- The swinging root of a guard that keeps eight cable plugs seated at the front of a server. It carries a sheet-metal hood whose fingers stand before the plugs.
- Datum: the hinge axis, horizontal, at mid-width. Heights are measured down from it.
- Two stock hinges, 24 mm wide, centred 20.5 mm each side. Their leaves lie on the part's back, with holes 7 mm down and 8 mm each side of the hinge's middle. The knuckles have a 2.4 mm radius.
- One captive M3 thumbscrew at mid-width, 19 mm down. The strike behind it stands 1 mm further back than the hinge leaves' seat.
- The hood's flange lies on the front, with rivets 39 mm each side, 26.5 and 33.5 mm down.
- Load: a 20 N forward tug at the fingers, 56 mm down.
- Air should pass where it can.
- 3,000 a year.

A tug at the fingers tries to swing the plate about its hinges, and the one thumbscrew resists it: 20 x 56 / 19 = 59 N, easy for M3.

The plate between screw and hood does the bending, so it is 1.9 mm galvanised steel. That is 3.9 times as stiff as 1.21 mm sheet, since stiffness goes with the cube of thickness. It is punched and embossed on the turret, then tumbled.

It is 97 mm wide, to reach beyond the hood's rivets, and 35.5 mm high. Its top edge lies 3 mm below the axis and clears the hinge knuckles by 0.6 mm.

The middle, 62 x 22 mm, is sunk 1 mm rearward. That brings the screw's seat onto the strike while the rest lies flat on the hinge leaves, and the sloped rim stiffens the plate around the screw.

Six upright slots, 5 x 9.5 mm, let air through. There is also a notch in the top edge and a 5 mm hole beside the screw.

The model, in OpenSCAD:

```openscad
// Retainer plate, as it stands in the server: z is up, the front faces -y, and the hinge axis runs along x at y = 19.52, z = FLAP_Z.

$fn = 96;
eps = 0.01;

T = 1.21;
STOUT = 1.9;
RIVET_HOLE = 3.1;
SIDES = [-1, 1];
FRONT = 23.5;
STRIKE = 4;  // height of the strikes behind the server's front doors; this plate's own is lower by FLAP_SUNK
DOOR_Y = FRONT - STRIKE;
LEAF_HOLE = 7;
LEAF_HOLES = [-8, 0, 8];
FERRULE_D = 5;
HOOD_Z = 119;
FLAP_X = 48.5;
FLAP_Z = 159;
FLAP_HINGE_X = 20.5;
FLAP_SCREW_Z = 140;
FLAP_FIELD = [-31, 31, 126, 148, 4];
FLAP_SUNK = 1;
HOOD_RIVETS = [for (s = SIDES, z = [125.5, 132.5]) [s * 39, z]];
FLAP_RIVETS = [for (s = SIDES, k = [LEAF_HOLES[0], LEAF_HOLES[2]]) [s * FLAP_HINGE_X + k, FLAP_Z - LEAF_HOLE]];

bottom = HOOD_Z + 1.5;
top = FLAP_Z - 3;

module raised(face, height, field) {
    r = field[4];
    hull()
        for (x = [field[0] + r, field[1] - r], z = [field[2] + r, field[3] - r])
            translate([x, face, z])
                rotate([-90, 0, 0]) {
                    cylinder(h = height, r1 = r, r2 = r - height);
                    translate([0, 0, -eps]) cylinder(h = eps, r = r);
                }
}

// A field [u0, u1, v0, v1, r at the root] raised from a face, with walls at 45 degrees.
module emboss(face, height, field, t = T) {
    difference() {
        union() {
            children();
            raised(face, height, field);
        }
        raised(face - t, height, field);
    }
}

module slot(length, d) {
    hull()
        for (s = SIDES)
            translate([0, s * (length - d) / 2]) circle(d = d);
}

module plate() {
    translate([0, DOOR_Y + T, 0])
        rotate([90, 0, 0])
            linear_extrude(STOUT)
                difference() {
                    translate([0, (bottom + top) / 2])
                        offset(r = 4) offset(delta = -4)
                            square([2 * FLAP_X, top - bottom], center = true);
                    translate([0, FLAP_Z - 4]) square([15, 8], center = true);
                }
}

module holes() {
    translate([0, FRONT, 0])
        rotate([90, 0, 0])
            linear_extrude(2 * STRIKE) {
                for (p = concat(HOOD_RIVETS, FLAP_RIVETS))
                    translate(p) circle(d = RIVET_HOLE);
                for (p = [[0, FLAP_SCREW_Z], [9, 131.5]])
                    translate(p) circle(d = FERRULE_D);
                for (s = SIDES, p = [[15.5, 138], [23.5, 138], [39, 145]])
                    translate([s * p[0], p[1]]) slot(9.5, 5);
            }
}

difference() {
    emboss(DOOR_Y + T, FLAP_SUNK, FLAP_FIELD, t = STOUT) plate();
    holes();
}
```
